- Job: passes the levelling motion from a rear rod to an upper rod at a robot's elbow, and catches the forearm if it rises too far.
- Datum: pivot axis; x forward, y up, z outward from the robot's middle plane.
- Pivot: two roller bearings, 42 mm outside, outer rings from z = 119.5 to 183.5. A cap with four M3 on a 50 mm circle closes them at z = 194.
- Rear rod pin at (-225, 69), seat at z = 205.5 facing outward; upper rod pin at (124, 112), seat at z = 133.5 facing inward. Both are 12 mm shoulder screws with M10 threads.
- A hose clamp, 72 by 30, sits at y = 95, z = 182 on two M6, 54 apart.
- Stop: a 32 mm bush, z = 112 to 132, arrives from the front centred at (21.8, 87.3) with 4.2 kN. The head of its pin, 24 mm across, reaches z = 143; both swing 90 mm from the pivot. The rear rod then takes up to 5.4 kN. In work the upper rod takes 1.1 kN.
- The lower arm's elbow, radius 66 about the pivot, reaches z = 125 below the stop.
- Oil mist and dust; 400 a year.

The two rods run in planes 93 mm apart, so the crank needs a plate between them and bosses reaching out to each. A sand casting in A356-T6 gives that in one piece. It is cast flat and parts in the middle of the plate, and only hub, pin seats and clamp seat are machined.

The plate is 16 mm thick, with waisted edges and two windows. The hub is 60 mm across and bored from outside in one pass for both bearings. The upper rod pulls 59 mm inboard of the plate's middle, which twists it, so a deep rib runs from the hub to that boss. A lower but wider rib backs the rear boss.

The stop lug is 18 mm thick at its root and reaches inward past the elbow, 6 mm outside its radius. A web down to the hub, 5 mm clear of the elbow, backs it. Where they meet the plate, 4.2 kN × 52 mm on a section 73 by 17.7 gives about 57 MPa, well within the alloy in temper T6, which yields at 165 MPa.

The rear arm is the weakest section. At the stop the rear rod's 5.4 kN acts 34 mm outboard of the plate's middle, a moment of 184 Nm. At 55 mm from the pin, where the plate is 34 mm high and the rib 8 mm, the crest of a rib 9 mm wide at its foot would see about 150 MPa, only a tenth below the yield in T6. The rib is therefore 16 mm wide at its foot, which brings the crest to about 110 MPa, two thirds of that yield. As cast, the alloy yields at about 85 and would still bend, so the casting is ordered as A356-T6. It is heat-treated before it is machined, because quenching warps it.

CAD program (CadQuery, mm):

```python
"""Bell crank, cast in A356-T6: without the heat treatment its rear arm would yield at the rise stop."""

import math
import cadquery as cq

REAR_PIN = (-225, 69)  # crank arms, forward and up; the parts at the rods' far ends repeat them
FRONT_PIN = (124, 112)
RISE_LIMIT, OVERRUN = 30, 1  # the forearm's highest working tilt, and how much further it turns to meet the stop, in degrees
REAR_ROD_Y, UPPER_ROD_Y = 216, 123
STOCK = 3
DRAFT = 1
LEAD_IN = 0.5
PITCH = {3: 0.5, 4: 0.7, 5: 0.8, 6: 1, 8: 1.25, 10: 1.5, 12: 1.75, 14: 2}
CLAMP = (72, 30, 48)
CLAMP_SCREWS = 54
RISE_BOSS, RISE_PIN_R, RISE_PIN_ANGLE = (77, 104, 29, 55, 70), 90, 45  # the rise stop: a pin on the forearm, whose bush meets a lug on the crank
RISE_PIN_LONG = 80
RISE_PIN_PILOT = 18
RISE_BUSH = (32, 20)
BALL_WIDE = 16
CRANK_IN, CRANK_OUT, CRANK_HUB_R, CRANK_HUB_IN, CRANK_HUB_OUT, CRANK_CAP_SCREWS = 174, 190, 30, 116, 194, 50
CRANK_BEARING, RING_SETBACK = (20, 42, 30), 0.5  # NNF 5004, whose outer ring is 29 wide; the pair bears the rise stop
RISE_LUG_THICK, RISE_LUG_IN, RISE_WEB_IN = 18, 72, 130  # the crank's lug and its web pass the lower arm's elbow
CRANK_SEAT, PIN_BOSS_R, FRONT_BOSS_OUT = 95, 15, 195
PIN = 12
PIN_THREAD = 10
PIN_TIP = 16
PIN_PILOT = 10.5
PIN_WASHER = (13, 24, 0, 2.5)


def polar(radius, angle, about=(0, 0)):
    return about[0] + radius * math.cos(math.radians(angle)), about[1] + radius * math.sin(math.radians(angle))


def circle_of(diameter, count, first=0, about=(0, 0)):
    return [polar(diameter / 2, first + 360 * k / count, about) for k in range(count)]


def face(origin, normal, x=(1, 0, 0)):
    return cq.Plane(origin, x, normal)


def level(z, x=0, y=0):
    """A face that looks along +z."""
    return face((x, y, z), (0, 0, 1))


def under(z, x=0, y=0):
    """A face that looks along -z."""
    return face((x, y, z), (0, 0, -1))


def turned(profile, on, spots=((0, 0),)):
    """Solids of revolution about the face's normal, from corners (radius, z)."""
    tool = cq.Workplane("XZ").polyline(profile).close().revolve(360, (0, 0, 0), (0, 1, 0)).val()
    return cq.Workplane(on).pushPoints(spots).eachpoint(lambda at: tool.moved(at), True)


def thread(size, deep, through=0):
    """The corners of a hole that is tapped to the depth "deep"; "through": the drill's depth if it comes out."""
    core = (size - PITCH[size]) / 2
    depth = through or deep + 3 * PITCH[size]
    tip = 0 if through else core * math.tan(math.radians(20))
    return [(0, -depth - tip), (core, -depth), (core, -deep), (size / 2, -deep), (size / 2, 0)]


def tapped(on, spots, size, deep):
    return turned([*thread(size, deep), (0, 0)], on, spots)


def pin_seat(on, through=0):
    """A boss for a rod's pin: the washer's face, a pilot for the pin's shoulder, and the thread behind it."""
    return turned([
        *[(r, z - PIN_PILOT) for r, z in thread(PIN_THREAD, PIN_TIP + 1, through)],
        (PIN / 2, -PIN_PILOT), (PIN / 2, -LEAD_IN), (PIN / 2 + LEAD_IN, 0),
        (PIN_BOSS_R + 3, 0), (PIN_BOSS_R + 3, STOCK), (0, STOCK),
    ], on)


def belt(wheels, z=0, inset=0):
    """The belt that runs anticlockwise round wheels (x, y, radius); a negative radius presses it in."""
    wheels, runs = [(x, y, r - inset) for x, y, r in wheels], []
    for a, b in zip(wheels, wheels[1:] + wheels[:1]):
        side = math.degrees(math.atan2(b[1] - a[1], b[0] - a[0]) - math.acos((a[2] - b[2]) / math.dist(a[:2], b[:2])))
        runs.append((polar(a[2], side, a), polar(b[2], side, b)))
    path = cq.Workplane("XY", origin=(0, 0, z)).moveTo(*runs[0][0])
    for (_, end), (after, _) in zip(runs, runs[1:] + runs[:1]):
        path = path.lineTo(*end).tangentArcPoint(after, relative=False)
    return path.close().val()


def waist(a, b, radius):
    """The wheel that presses a belt in between the wheels a and b."""
    apart, to_a, to_b = math.dist(a[:2], b[:2]), radius + a[2] + 1, radius + b[2] + 1
    turn = math.atan2(b[1] - a[1], b[0] - a[0]) - math.acos((apart ** 2 + to_a ** 2 - to_b ** 2) / (2 * apart * to_a))
    return *polar(to_a, math.degrees(turn), a), -radius


def prism(wheels, start, end, taper):
    """The inside of a belt drawn from start to end along z, narrowing by taper."""
    inset = abs(end - start) * math.tan(math.radians(taper))
    return cq.Workplane(obj=cq.Solid.makeLoft([belt(wheels, start), belt(wheels, end, inset)], True))


def rounded(wide, high, corner, at=(0, 0)):
    """The wheels of a rounded rectangle."""
    return [(at[0] + i * (wide / 2 - corner), at[1] + j * (high / 2 - corner), corner) for i, j in ((1, 1), (-1, 1), (-1, -1), (1, -1))]


def boss(at, radius, start, end):
    """A round boss from start to end along z, narrowing by the draft."""
    tip = radius - abs(end - start) * math.tan(math.radians(DRAFT))
    return cq.Workplane("XY", origin=(*at, start)).circle(radius).workplane(offset=end - start).circle(tip).loft(ruled=True)


def rib(start, end, foot, top, rise=0.2, half=4.5):
    """A drafted rib that rises from a plate to the top of a boss; "rise": its height at the start."""
    way = 1 if top > foot else -1
    along = (end[0] - start[0], end[1] - start[1], 0)
    sections = []
    for at, height in ((start, foot + way * rise), (end, top)):
        corners = [(-half, foot - way * 2), (half, foot - way * 2), (half - 2, height), (2 - half, height)]
        sections.append(cq.Workplane(face((*at, 0), along, (-along[1], along[0], 0))).polyline(corners).close().val())
    return cq.Workplane(obj=cq.Solid.makeLoft(sections, True))


RISE_PIN_SEAT = RISE_BOSS[4] - RISE_PIN_PILOT
RISE_PIN_HEAD = RISE_PIN_SEAT + RISE_PIN_LONG
PIN_GAP = BALL_WIDE / 2 + PIN_WASHER[3]
CRANK_MIDDLE = (CRANK_IN + CRANK_OUT) / 2
REAR_BOSS_OUT, FRONT_BOSS_IN = REAR_ROD_Y - PIN_GAP, UPPER_ROD_Y + PIN_GAP
CRANK_TOP = face((0, CRANK_SEAT, CRANK_MIDDLE), (0, 1, 0))
CRANK_SHOULDER = CRANK_HUB_IN + 3
RISE_FACE = polar(RISE_PIN_R, RISE_PIN_ANGLE + RISE_LIMIT + OVERRUN)[0] - RISE_BUSH[0] / 2
CRANK_CUTS = {
    "hub": turned([
        (0, CRANK_HUB_IN - 1),
        (CRANK_BEARING[1] / 2 - 2.5, CRANK_HUB_IN - 1),
        (CRANK_BEARING[1] / 2 - 2.5, CRANK_SHOULDER + RING_SETBACK),
        (CRANK_BEARING[1] / 2, CRANK_SHOULDER + RING_SETBACK),
        (CRANK_BEARING[1] / 2, CRANK_HUB_OUT - LEAD_IN),
        (CRANK_BEARING[1] / 2 + LEAD_IN, CRANK_HUB_OUT),
        (CRANK_HUB_R + 1, CRANK_HUB_OUT),
        (CRANK_HUB_R + 1, CRANK_HUB_OUT + STOCK),
        (0, CRANK_HUB_OUT + STOCK),
    ], level(0)),
    "cap screws": tapped(level(CRANK_HUB_OUT), circle_of(CRANK_CAP_SCREWS, 4), 3, 8),
    "rear": pin_seat(level(REAR_BOSS_OUT, *REAR_PIN), through=REAR_BOSS_OUT - PIN_PILOT - CRANK_IN + 1),
    "front": pin_seat(under(FRONT_BOSS_IN, *FRONT_PIN)),
    "clamp seat": cq.Workplane(CRANK_TOP).rect(CLAMP[0] + 16, CLAMP[1] + 16).extrude(STOCK + 1).edges("|Y").fillet(8),
    "clamp screws": tapped(CRANK_TOP, [(-CLAMP_SCREWS / 2, 0), (CLAMP_SCREWS / 2, 0)], 6, 12),
}


def crank_plate(way, side):
    """One half of the plate, from the mould's parting to a side."""
    hub, front, back, rear = (0, 0, CRANK_HUB_R - 3), (*FRONT_PIN, PIN_BOSS_R - 2), (0, CRANK_SEAT - 31, 20), (*REAR_PIN, PIN_BOSS_R - 2)
    plan = [hub, waist(hub, front, 420), front, waist(front, back, 180), back, waist(back, rear, 900), rear, waist(rear, hub, 500)]
    windows = [[(-20, 51, 7), (-66, 47, 9), (-26, 31, 7)], [(19, 59, 7), (24, 41, 6), (49, 63, 7)]]
    plate = prism(plan, CRANK_MIDDLE, side, 3)
    plate = plate.union(prism(rounded(CLAMP[0], 26, 3, (0, CRANK_SEAT + 2 - 13)), CRANK_MIDDLE, side + way, 2))
    for window in windows:
        plate = plate.cut(prism(window, CRANK_MIDDLE, side + 2 * way, -8))
    return plate


def crank_body():
    """A waisted triangle with two windows, a seat for the clamp, the hub and two ribbed pin bosses; the mould parts in its middle."""
    body = crank_plate(1, CRANK_OUT).union(crank_plate(-1, CRANK_IN))
    for at, r, low, high in (((0, 0), CRANK_HUB_R, CRANK_HUB_IN, CRANK_HUB_OUT + 2), (REAR_PIN, PIN_BOSS_R, CRANK_IN - 1, REAR_BOSS_OUT + 2), (FRONT_PIN, PIN_BOSS_R + 0.5, FRONT_BOSS_IN - 2, FRONT_BOSS_OUT)):
        for end in (low, high):
            body = body.union(boss(at, r, CRANK_MIDDLE, end))
    body = body.union(rib((-95, 47), REAR_PIN, CRANK_OUT, REAR_BOSS_OUT - 2, half=8))  # wide, as the rear rod bends this arm at the rise stop
    body = body.union(rib((23, 10), FRONT_PIN, CRANK_IN, FRONT_BOSS_IN + 10, 22, 6))
    # The rise stop's lug, rounded under the hose, on a web from the hub
    ahead = RISE_FACE + (CRANK_MIDDLE - RISE_PIN_HEAD + RISE_BUSH[1] / 2) * math.tan(math.radians(DRAFT))
    behind, top = ahead - RISE_LUG_THICK, CRANK_SEAT + 2
    for low, end in ((CRANK_HUB_R - 8, RISE_WEB_IN), (RISE_LUG_IN, RISE_PIN_HEAD - RISE_BUSH[1] - 1)):
        lug = [(ahead - 2, low + 2, 2), (ahead - 2, top - 2, 2), (behind + 8, top - 8, 8), (behind + 2, low + 2, 2)]
        body = body.union(prism(lug, CRANK_MIDDLE, end, DRAFT))
    return body


crank = crank_body()
for tool in CRANK_CUTS.values():
    crank = crank.cut(tool)

result = crank
```
